Behind the folding screen of a rack drawer, a cover must hide hinge brackets and cables and keep fingers out, without touching the screen as it swings. Dimensions run from the closed lid's front edge, the centre line and the underside of the console's rack ears, which is 0.8 mm above the rack unit's. The hinge axis is 313 mm back at height 35.4. The lid ends 300 back, except for a tongue 202 mm wide that reaches 327; the tongue's rear corners swing at a radius of 15.9 mm. Hinge brackets stand from 106 mm out, 306.5 to 334 back, up to height 41.4. The tray's shelf has its top at height 41.9, with M3 threads 139 out and 322.5 back, and 208 out and 341.5 back, on both sides. The palm rest ends 304 back at height 19.9. A fixed box starts at 353, rails stand 218 out, and the rack unit's ceiling is at 43.7. It carries only its own weight. 3,000 a year.

The cover follows the lid's outline: two wings reach forward to 305 mm, and a notch 210 mm wide goes back to 332. The tongue's corners swing to 328.9 mm, so they pass the notch's front face by 3.1 mm.

It is 1 mm DC01, punched, folded and powder coated. Wings and notch each have a front flange that drops to height 20.4, just above the palm rest, and closes the view from the front to hinge brackets and cables. The flanges also stiffen the narrow plate. Each is a separate straight fold, so the brake needs no special tool.

The plate lies flat on the tray's shelf and ends at height 42.9. Four countersunk M3 screws hold it flush. Behind 327 mm it widens from 406 to 426 mm, which takes in the outer pair of screws and still leaves 5 mm to each rail.

The model, in FreeCAD:

```python
"""Deck."""

import math

import FreeCAD as App
import Part
from FreeCAD import Vector

HEIGHT = 42.9
SHEET = 1
BEND = 2 * SHEET  # from a wall's outside to where the flat begins
UNDER = HEIGHT - SHEET  # underside of the plate, which lies on the tray's shelf
SINKS = {3: (3.4, 4.8), 4: (4.5, 6.4), "rivet": (3.1, 4.5)}  # thread: clearance hole, flat head
TRAY_BACK = 350
PALM_Z = 19.9
DECK_X, DECK_FRONT, DECK_STEP, WING_X, NOTCH = 213, 305, 327, 203, (105, 332)
DECK_SCREWS = [(s * x, y) for x, y in ((139, 322.5), (208, 341.5)) for s in (-1, 1)]


def folded(span, front):
    """Sheet along x, bent down at right angles at the front with an inner radius of one sheet."""
    bottom = PALM_Z + 0.5

    def point(y, z):
        return Vector(span[0], y, z)

    def bend(radius):
        y, z = front + BEND, HEIGHT - BEND
        d = radius * math.sqrt(0.5)
        return Part.Arc(point(y, z + radius), point(y - d, z + d), point(y - radius, z)).toShape()

    wall = Part.makePolygon([
        point(front, HEIGHT - BEND),
        point(front, bottom),
        point(front + SHEET, bottom),
        point(front + SHEET, HEIGHT - BEND),
    ])
    flat = Part.makePolygon([
        point(front + BEND, UNDER),
        point(TRAY_BACK, UNDER),
        point(TRAY_BACK, HEIGHT),
        point(front + BEND, HEIGHT),
    ])
    profile = Part.Wire([bend(BEND)] + wall.Edges + [bend(BEND - SHEET)] + flat.Edges)
    return Part.Face(profile).extrude(Vector(span[1] - span[0], 0, 0))


def plate(half, z, t=SHEET):
    """A flat sheet, symmetric about x = 0, from the points of its right half."""
    points = half + [(-x, y) for x, y in half[::-1]]
    outline = Part.makePolygon([Vector(x, y, z) for x, y in points + points[:1]])
    return Part.Face(outline).extrude(Vector(0, 0, t))


x, y = NOTCH
deck = plate([(DECK_X, TRAY_BACK), (DECK_X, DECK_STEP), (WING_X, DECK_STEP), (WING_X, DECK_FRONT + BEND), (x, DECK_FRONT + BEND), (x, y + BEND)], UNDER)
for span, front in (((-WING_X, -x), DECK_FRONT), ((BEND - x, x - BEND), y), ((x, WING_X), DECK_FRONT)):
    deck = deck.fuse(folded(span, front))
deck = deck.removeSplitter()

hole, head = SINKS[3]
for x, y in DECK_SCREWS:
    deck = deck.cut(Part.makeCylinder(hole / 2, 3 * SHEET, Vector(x, y, UNDER - SHEET)))
    deck = deck.cut(Part.makeCone(0, head / 2, head / 2, Vector(x, y, HEIGHT - head / 2)))

result = deck
Part.show(result)
```
